- Top of an outer rotor: it ties shaft to magnet ring, spaces the magnets and lets cooling air in. Heights are from the motor's mounting face.
- Shaft: 3.01 mm h5, with a collar whose top is at z 12.0; it ends at z 16.
- Steel ring: bore 19.6 H7 with a 0.3 mm lead-in, outside 22.2, top face at z 13.2.
- Twelve magnets, 3.2 mm wide, 30° apart, lie against the ring's bore with their tops at z 11.6. Each must sit within 0.05 mm of its pitch.
- Standing still inside: coils up to z 13.3 within radius 7.1, core up to z 11.9 within radius 8.0, bearing tube up to z 11.4.
- Space above ends at z 18.
- 19 mN m in bursts, 28,300 rpm.
- Wet outdoor use, -10 to 80 °C.
- Yearly need: 1,000.

The tight shaft leaves a lasting stress in the hub, in the wet. At most 0.01 mm on 3 mm gives 0.0033 x 69 GPa = 230 MPa, just below the yield of 6061-T6 (240 MPa at least), which also resists stress corrosion. At -10 °C the hub shrinks 0.0012 mm more than the steel shaft, which makes it 0.0037 x 69 GPa = 260 MPa: the tightest hubs then pass the yield. Before the cap is made, its bore must be changed from 3.000 to 3.006 mm (H6) to 3.002 to 3.008 mm, which leaves at most 0.0092 mm and 210 MPa in frost. The tightest hubs are still to be tested. The loosest have no grip of their own, so the shaft is set in retaining compound, which carries the torque.

The cap is turned from bar, with spigot and shaft bore in one chucking so that the ring runs true, then milled and anodised. Bore and spigot are masked for the anodising: a layer 0.01 mm thick would narrow the bore by about 0.01 mm, as much again as the tightest fit.

- The spigot is 19.65 mm h6, 0.016 to 0.05 mm tight. At -10 °C it loses only 0.006 mm of that.
- Twelve fingers, 1.5 mm long, leave pockets 3.3 mm wide: 0.05 mm of play each side of a magnet. The pockets' roofs stop the magnets at z 11.6.
- The hub's face stands on the collar, 0.6 mm above the bearing tube.
- Four spokes, about 2.9 mm at the waist and 4 mm at the rim, leave windows for air. Their underside at z 14.4 clears the coils by 1.1 mm.
- Outside a 14.9 mm flat the spokes slope down at 18°.

CAD program (CadQuery, mm):

```python
"""Bell cap."""

import cadquery as cq
from math import hypot, radians, tan

BELL_D = 22.2
LENGTH = 16.0
LEAD_IN = 0.3
SHEET_T = 0.2
SHEETS = 30
STACK_Z = 5.6
STACK_TOP = STACK_Z + SHEETS * SHEET_T
RING_BORE = 19.6
SPIGOT_D = RING_BORE + 0.05  # h6 in H7: the cap is 0.016 to 0.05 tight
SEAM_Z = 13.2
POLES = 12
MAGNET_W = 3.2  # between parallel flanks; with their rounded corners this width keeps the cogging near 0.5 mN m
FIRST_MAGNET = 20  # degrees from a spoke
SPOKES = 4
CROWN_D = 14.9  # the flat of the cross
SPOKE_SLOPE = 18
SPOKE_END_EDGE = 0.3
SPOKE_HALF = 1.0  # half width where the flanks would meet the axis
SPOKE_FLARE = 5
SPOKE_EDGE = 0.1
WINDOW_HUB_D = 8.2
WINDOW_R = 1.5
LEDGE_Z = 14.0
LEDGE_EDGE = 0.2
LEDGE_BEVEL = 30  # degrees off the wall
RIM_BORE = 17.4
LEDGE_CHAMFERS = ((BELL_D / 2, 1, 60), (RIM_BORE / 2, -1, 50))  # edge, side, and the degrees that it runs, short of the spokes
ROOF_Z = 14.4  # underside of the cross
HUB_D = 5.5
HUB_BEVEL = 30  # degrees off the wall: leads the shaft in
FINGER_L = 1.5  # twelve fingers under the spigot set the magnets' pitch
FINGER_Z = STACK_TOP - FINGER_L
FINGER_D = RING_BORE - 0.1  # they lead the spigot into the ring
FINGER_EDGE = 0.2
POCKET_W = MAGNET_W + 0.1  # between two fingers
SHAFT_D = 3.0
COLLAR_T = 0.6
TUBE_TOP = 11.4
HUB_Z = TUBE_TOP + COLLAR_T

MAGNET_ANGLES = [FIRST_MAGNET + k * 360 / POLES for k in range(POLES)]
SPOKE_ANGLES = [k * 360 / SPOKES for k in range(SPOKES)]


def crown_z(r):
    """Height of the cap's top at the radius r."""
    return LENGTH - max(r - CROWN_D / 2, 0) * tan(radians(SPOKE_SLOPE))


def on_crown(edge):
    """Whether the edge runs along a window's rim on the cap's top, not across a spoke."""
    middle = edge.positionAt(0.5)
    across = min(abs(middle.x), abs(middle.y)) < SPOKE_HALF
    return not across and abs(middle.z - crown_z(hypot(middle.x, middle.y))) < 0.001


def turned(body, angle):
    return body.rotate((0, 0, 0), (0, 0, 1), angle)


def window_wedge():
    """The wedge between the spokes along +x and +y."""
    flare = tan(radians(SPOKE_FLARE))
    apex, far = SPOKE_HALF / (1 - flare), BELL_D
    hub = cq.Workplane("XY", origin=(0, 0, LEDGE_Z - 1)).circle(WINDOW_HUB_D / 2).extrude(LENGTH + 2)
    return (
        cq.Workplane("XY", origin=(0, 0, LEDGE_Z))
        .polyline([(apex, apex), (far, SPOKE_HALF + far * flare), (SPOKE_HALF + far * flare, far)])
        .close()
        .extrude(LENGTH)
        .cut(hub)
        .edges("|Z")
        .edges("<X or <Y")
        .fillet(WINDOW_R)
    )


def ledge_chamfer_root(radius, side, arc):
    """Radius, height and first angle of the root of a ledge's chamfer, which lies just off the wall; side is 1 outside and -1 inside."""
    off = LEDGE_EDGE / 4
    return radius + side * off, LEDGE_Z - (LEDGE_EDGE + off) / tan(radians(LEDGE_BEVEL)), 180 / SPOKES - arc / 2


def ledge_chamfer(radius, side, arc):
    """What the chamfer along one edge of a ledge takes away. Its ends run out as cones."""
    tip_r, tip_z, first = ledge_chamfer_root(radius, side, arc)
    wide = 2 * LEDGE_EDGE
    high = wide / tan(radians(LEDGE_BEVEL))
    groove = turned(
        cq.Workplane("XZ")
        .polyline([(tip_r, tip_z), (tip_r + wide, tip_z + high), (tip_r - wide, tip_z + high)])
        .close()
        .revolve(arc, (0, 0, 0), (0, 1, 0)),
        first,
    )
    for angle, way in ((first, -1), (first + arc, 1)):
        end = (
            cq.Workplane("XZ")
            .polyline([(tip_r, tip_z), (tip_r + wide, tip_z + high), (tip_r, tip_z + high)])
            .close()
            .revolve(180, (tip_r, 0, 0), (tip_r, way, 0))
        )
        groove = groove.union(turned(end, angle))
    return groove


r, spigot, finger, pocket = BELL_D / 2, SPIGOT_D / 2, FINGER_D / 2, POCKET_W / 2
cap = (
    cq.Workplane("XZ")
    .polyline([
        (SHAFT_D / 2, HUB_Z + LEAD_IN),
        (SHAFT_D / 2 + LEAD_IN * tan(radians(HUB_BEVEL)), HUB_Z),
        (HUB_D / 2, HUB_Z),
        (HUB_D / 2, ROOF_Z),
        (RIM_BORE / 2, ROOF_Z),
        (RIM_BORE / 2, FINGER_Z),
        (finger - LEAD_IN / 2, FINGER_Z),
        (finger, FINGER_Z + LEAD_IN),
        (finger, STACK_TOP),
        (spigot, STACK_TOP + LEAD_IN),
        (spigot, SEAM_Z),
        (r, SEAM_Z),
        (r, crown_z(r - SPOKE_END_EDGE) - SPOKE_END_EDGE),
        (r - SPOKE_END_EDGE, crown_z(r - SPOKE_END_EDGE)),
        (CROWN_D / 2, LENGTH),
        (SHAFT_D / 2 + SPOKE_EDGE, LENGTH),
        (SHAFT_D / 2, LENGTH - SPOKE_EDGE),
    ])
    .close()
    .revolve(360, (0, 0, 0), (0, 1, 0))
)

# The four wedges go down to the ledges, and open the windows where they pass the roof
window = window_wedge()
for angle in SPOKE_ANGLES:
    cap = cap.cut(turned(window, angle))
cap = cap.edges().filter(on_crown).chamfer(SPOKE_EDGE)

for edge in LEDGE_CHAMFERS:
    groove = ledge_chamfer(*edge)
    for angle in SPOKE_ANGLES:
        cap = cap.cut(turned(groove, angle))

# A pocket with a flared mouth for each magnet; the fingers stay between them
magnet_pocket = (
    cq.Workplane("YZ", origin=(CROWN_D / 2, 0, 0))
    .polyline([
        (pocket + FINGER_EDGE, FINGER_Z),
        (pocket, FINGER_Z + FINGER_EDGE),
        (pocket, STACK_TOP),
        (-pocket, STACK_TOP),
        (-pocket, FINGER_Z + FINGER_EDGE),
        (-pocket - FINGER_EDGE, FINGER_Z),
    ])
    .close()
    .extrude(r - CROWN_D / 2)
)
for angle in MAGNET_ANGLES:
    cap = cap.cut(turned(magnet_pocket, angle))

result = cap
```
